At the top of a robot's lifting shaft sits a collar that ends the downward stroke by landing on a rubber cushion.

The shaft is 20 mm in diameter. Take its top end as datum. A 1.2 mm circlip, 27 mm over its lugs, sits in a groove whose lower edge is 3 mm down; it should back the collar. The landing face belongs 12 to 14 mm below the end. The cushion there measures 32 mm outside and 21.5 inside.

A landing at full speed with a 5 kg load pushes the collar up the shaft with up to 3 kN. The collar dips into a guard of 56 mm bore. Fitters take it off with circlip pliers and a hex key. It is in plain sight and has a film of oil. 300 are needed each year.

Clamping alone might slip at 3 kN, so the collar both clamps and bears on the circlip. A recess Ø29 × 3 mm in its top takes the ring, and its floor lies level with the groove's lower edge. The load then goes straight into the shaft's groove.

The body is Ø36 × 13 mm, wider than the 32 mm cushion, so it covers the rubber fully. I turn it from 303 stainless bar: it machines freely and has no plating to flake into the mechanism.

A 1.5 mm slit and one M4 screw close the bore on the shaft. The screw lies 14 mm off centre, which leaves 2 mm between its thread and the shaft. Its counterbore ends 1 mm below the circlip's recess. The head stands about 2 mm out past the rim, still well clear of the guard. Hole and slit are cut on the mill, then the collar is polished.

The part in FreeCAD (millimetres):

```python
"""Quill collar. z = 0 is the landing face; the shaft's top end is at z = 13."""

import FreeCAD as App
import Part
from FreeCAD import Vector

LEAD_IN = 0.5
CLEAR = {3: 3.4, 4: 4.5, 5: 5.5, 6: 6.6, 8: 9.0}
CBORE = {3: 6, 4: 8, 5: 9.5, 6: 11, 8: 14}
QUILL_D = 20
COLLAR_D, COLLAR_T, COLLAR_SLIT, COLLAR_SCREW_AT, COLLAR_SEAT, COLLAR_M = 36, 13, 1.5, (-14, 5), 6.5, 4
COLLAR_RECESS_D, COLLAR_RECESS = 29, 3


def hole(place, way, d, depth):
    """A cutter that starts at place and runs along way, into the work."""
    return Part.makeCylinder(d / 2, depth, place, way)


EDGE = 0.4  # chamfer at the bore's lower mouth

collar = Part.makeCylinder(COLLAR_D / 2, COLLAR_T)
collar = collar.makeChamfer(LEAD_IN, [e for e in collar.Edges if isinstance(e.Curve, Part.Circle)])
collar = collar.cut(hole(Vector(0, 0, 0), Vector(0, 0, 1), QUILL_D, COLLAR_T))
collar = collar.cut(Part.makeCone(QUILL_D / 2 + EDGE, QUILL_D / 2, EDGE))
collar = collar.cut(hole(Vector(0, 0, COLLAR_T), Vector(0, 0, -1), COLLAR_RECESS_D, COLLAR_RECESS))  # holds the circlip, on which the collar bears when it lands
collar = collar.cut(Part.makeBox(COLLAR_SLIT, COLLAR_D, COLLAR_T, Vector(-COLLAR_SLIT / 2, -COLLAR_D, 0)))
mouth = Vector(COLLAR_D / 2, *COLLAR_SCREW_AT)
inward = Vector(-1, 0, 0)
collar = collar.cut(hole(mouth, inward, CBORE[COLLAR_M], COLLAR_D / 2 - COLLAR_SEAT))
collar = collar.cut(hole(mouth, inward, CLEAR[COLLAR_M], COLLAR_D / 2))
collar = collar.cut(hole(mouth, inward, COLLAR_M, COLLAR_D))

result = collar.removeSplitter()
Part.show(result)
```
